In a cabinet door's lock, a quarter turn of a 10 mm square shaft must push one steel link up and pull another down, each by 17 to 21 mm. This gear does it. The links are strips 3 mm thick, one on each side of the shaft, with teeth cut to suit the gear; their backs run along walls 18 mm from the shaft's axis.

The gear sits on a shaft shoulder, level with the links' outer faces. The shaft is 10 mm square at this shoulder and narrows toward its end with half a degree of draft on each side, to 9.68 mm at the cam. The gear must also hold a cam 18.5 mm further along the shaft, as a screw clamps both against the shoulder. On its way there it passes an 18.3 mm hole in a cover whose near face is 3.3 mm from the shoulder. Each link carries 50 N. The lock is worked by hand, dry, indoors. 3,000 gears are needed a year.

The stroke sets the pitch radius: 12 mm gives 12 x π/2 = 18.9 mm. Sixteen teeth of module 1.5 make that radius. Their tips reach 13.5 mm, which leaves the links enough metal behind their own teeth.

The teeth are 3 mm wide, like the links. At 50 N the tooth root sees about 50 / (3 x 1.5 x 0.295) = 38 MPa, low enough for zinc. Die casting then gives finished teeth at no cutting cost. The flanks have a 20 degree pressure angle and 0.15 mm of backlash, so a dry, hand-worked lock does not bind.

An 18 mm hub, cast in one with the teeth, carries on to the cam. It replaces a separate spacer and turns in the cover's hole with 0.15 mm all round. The square bore starts at 10.15 mm and narrows with half a degree of draft toward the cam.

The model, in CadQuery:

```python
"""Pinion. z runs along the shaft from the door's outer face; the shaft's shoulder is at LINK_Z, the cam at CAM_Z."""

from math import acos, cos, pi, radians, sin, tan
import cadquery as cq

FRAME_T = 2.28
DRAFT = 1
DOOR_REBATE = 22
DRIVE = 10
MODULE = 1.5
TEETH = 16
BACKLASH = 0.15
PITCH_R = MODULE * TEETH / 2
ROD_D = 5.9
ROD_Z = 4.7
LINK_Z = ROD_Z + 0.2 * ROD_D
HUB_D = 18
CAM_Z = DOOR_REBATE + FRAME_T + 0.1


base, root, tip = PITCH_R * cos(radians(20)), PITCH_R - 1.25 * MODULE, PITCH_R + MODULE


def flank(r, side):
    pressure = acos(min(base / r, 1))
    half = (pi * MODULE / 2 - BACKLASH) / (2 * PITCH_R) + tan(radians(20)) - radians(20) - tan(pressure) + pressure
    return r * cos(half), side * r * sin(half)


tooth = (
    cq.Workplane("XY", origin=(0, 0, LINK_Z))
    .moveTo(0, 0)
    .lineTo(*flank(base, -1))
    .threePointArc(flank(PITCH_R, -1), flank(tip, -1))
    .lineTo(*flank(tip, 1))
    .threePointArc(flank(PITCH_R, 1), flank(base, 1))
    .close()
    .extrude(3)
)

pinion = cq.Workplane("XY", origin=(0, 0, LINK_Z)).circle(root).extrude(3)
for i in range(TEETH):
    pinion = pinion.union(tooth.rotate((0, 0, 0), (0, 0, 1), i * 360 / TEETH))

hub = (
    cq.Workplane("XY", origin=(0, 0, LINK_Z + 3))
    .circle(HUB_D / 2)
    .extrude(CAM_Z - LINK_Z - 3, taper=DRAFT / 2)
)
drive = (
    cq.Workplane("XY", origin=(0, 0, LINK_Z))
    .rect(DRIVE + 0.15, DRIVE + 0.15)
    .extrude(CAM_Z - LINK_Z, taper=DRAFT / 2)
)

result = pinion.union(hub).cut(drive)
```
